- Live contact of a coil's plug connection to EN 175301-803 form A: 6.3 x 0.8 mm, standing 11 mm out of a moulded resin base.
- Datum: the top of the base. The lower end stands in a plastic pocket whose floor is 8.5 mm below.
- A circuit board, 0.8 mm thick, lies with its top 4.2 mm below the datum. The blade passes through its slot and is soldered there.
- Current: 1.7 A for a moment, then pulses of up to 0.7 A for hours.
- The cable plug is pulled off and pushed on in service, and must not draw the blade out of the resin.
- Two in each valve, 40,000 a year.

The standard fixes the section and the pocket fixes the length: 11 + 8.5 = 19.5 mm. What remains is to make it cheaply, solder it well and anchor it.

It is a flat blank from 0.8 mm brass strip, pierced and cut in one stroke of a compound die. Tin, 3 µm thick over 2.5 µm of nickel, suits both the soldering and the plug's sockets; without the nickel, zinc from the brass would creep through the tin in storage and spoil the soldering. Even the narrowest section, 3.4 mm², carries 1.7 A at about 0.5 A/mm², so heat is no concern.

A 2 mm hole lies 2.5 mm below the datum, between the board and the surface. Resin fills it and keys the blade, so the pull of the plug does not rest on the solder joint. The two upper corners are bevelled by 1 mm to lead into the socket.

The part in FreeCAD (millimetres):

```python
"""Contact blade. Its hole keys it in the resin."""

import FreeCAD as App
import Part
from FreeCAD import Vector

AXIS_Z = 23
COIL_D = 44
BASE_TOP = 55
BLADE_W = 6.3
BLADE_T = 0.8
BLADE_H = 11
BLADE_TIP = 1
KEY_D = 2
KEY_AT = 2.5
HOLDER_Z = AXIS_Z + COIL_D / 2
HOLDER_T = 1.5
BLADE_TAIL = BASE_TOP - HOLDER_Z - HOLDER_T

flat = Part.makePolygon([
    Vector(-BLADE_W / 2, -BLADE_TAIL, 0),
    Vector(BLADE_W / 2, -BLADE_TAIL, 0),
    Vector(BLADE_W / 2, BLADE_H - BLADE_TIP, 0),
    Vector(BLADE_W / 2 - BLADE_TIP, BLADE_H, 0),
    Vector(-BLADE_W / 2 + BLADE_TIP, BLADE_H, 0),
    Vector(-BLADE_W / 2, BLADE_H - BLADE_TIP, 0),
    Vector(-BLADE_W / 2, -BLADE_TAIL, 0),
])
blade = Part.Face(flat).extrude(Vector(0, 0, BLADE_T))
blade = blade.cut(Part.makeCylinder(KEY_D / 2, BLADE_T + 2, Vector(0, -KEY_AT, -1)))

result = blade
Part.show(result)
```
